The lens is the first thing on our camera drone to meet a post or a table edge that comes between or above the front rotor guards. A flat wall meets the guards, which reach at least 7 mm further ahead. Please design a small protector that a crew member can push on and pull off by hand.

The lens barrel is 14 mm across and straight for 6 mm behind its front rim. The rim is a flat ring from 11 to 13.4 mm in diameter. Inside it the glass, 11 mm across, domes 0.6 mm ahead of the rim. The picture is very wide, so nothing may cover the glass. The camera's side supports stand 10.5 mm from the lens axis.

The aircraft weighs 210 g and bumps things at up to 1 m/s. The protector mustn't scratch the barrel or shake off in flight. 3,000 a year.

It has to grip, cushion and not scratch, which points to a soft ring: TPU of 95 Shore A, injection moulded, held by its own stretch.

The bore is about 13.65 mm on a 14 mm barrel, so the ring stretches by 0.35 mm and stays on without glue. It is 5 mm long overall, which keeps the grip on the straight part of the barrel. The wall is 1.4 mm, making the outside 16.5 mm across, well clear of the side supports.

A lip at the front rests on the barrel's rim and stands 1 mm ahead of it. The glass reaches only 0.6 mm, so a flat surface touches the lip first, with 0.4 mm to spare at rest. A square bump at 1 m/s brings ½ × 0.21 kg × (1 m/s)² = 0.105 J, and the lip bears on 34 mm² of the rim. In TPU of 95 Shore A, about 45 MPa, the lip then gives about 0.37 mm and the glass just stays clear. In 85 Shore A, about 13 MPa, it would give 0.7 mm and the glass would be hit, so the grade mustn't be softer. A round post does worse, as it meets only part of the lip. When a 40 mm post has pressed the lip in by 0.4 mm, it bears on 15 mm² of the rim, and the lip has taken at most ½ × 45 MPa × 15 mm² × (0.4 mm)² ÷ 1 mm = 0.054 J, about half the bump. The glass is then hit, so the ring as drawn fails against round posts. The lip must stand 1.5 mm ahead, which makes the ring 5.5 mm long. The same post then has 0.9 mm to go, the square of the lip's give averages 0.29 mm² over the 34 mm², and the lip can take ½ × 45 MPa × 34 mm² × 0.29 mm² ÷ 1.5 mm = 0.15 J. A sharp corner can still reach the glass. The lip's opening is 11.05 mm at its narrowest, just wider than the glass. That clears the glass only from straight ahead: from 75° off the axis, the lip hides about 2.5 mm of the glass on the near side, and about 3.7 mm once it stands 1.5 mm ahead. So the ring also misses the need that nothing covers the glass. A wider opening can't cure this: to hide no more than the barrel's own rim does at 75°, even a lip 1 mm ahead must open to 11 mm + 2 × 1 mm × tan 75° = 18.5 mm. That is wider than the barrel, so nothing would back the lip. Before the mould is cut, a printed ring with the 1.5 mm lip must be tried on the camera, to show how much of the picture's edge it darkens. If it darkens any, this ring can't meet both needs, and the buyer must choose between that edge of the picture and a glass that a post can hit.

The rear edge of the bore opens out to about 14.5 mm, to start it over the barrel. The bore tapers slightly so that it leaves the core. The lip's opening narrows toward the front, so it leaves the same core with nothing to strip.

CAD program (FreeCAD, mm):

```python
"""Camera protector. The camera protector. It stands on its lip, along z."""

import FreeCAD as App
import Part
from FreeCAD import Vector

LENS_D = 14
HOOD_L, HOOD_WALL, HOOD_LIP, HOOD_GRIP = 5, 1.4, 1, 0.35

bore = (LENS_D - HOOD_GRIP) / 2
points = [
    (bore - HOOD_LIP - 0.3, 0),
    (bore + HOOD_WALL - 0.6, 0),
    (bore + HOOD_WALL - 0.1, 0.6),
    (bore + HOOD_WALL, HOOD_L),
    (bore + 0.4, HOOD_L),
    (bore + 0.03, HOOD_L - 0.5),
    (bore - 0.03, HOOD_LIP),
    (bore - HOOD_LIP, HOOD_LIP),
]
profile = Part.Face(Part.makePolygon([Vector(x, 0, z) for x, z in points + points[:1]]))
hood = profile.revolve(Vector(0, 0, 0), Vector(0, 0, 1), 360)

result = hood
Part.show(result)
```
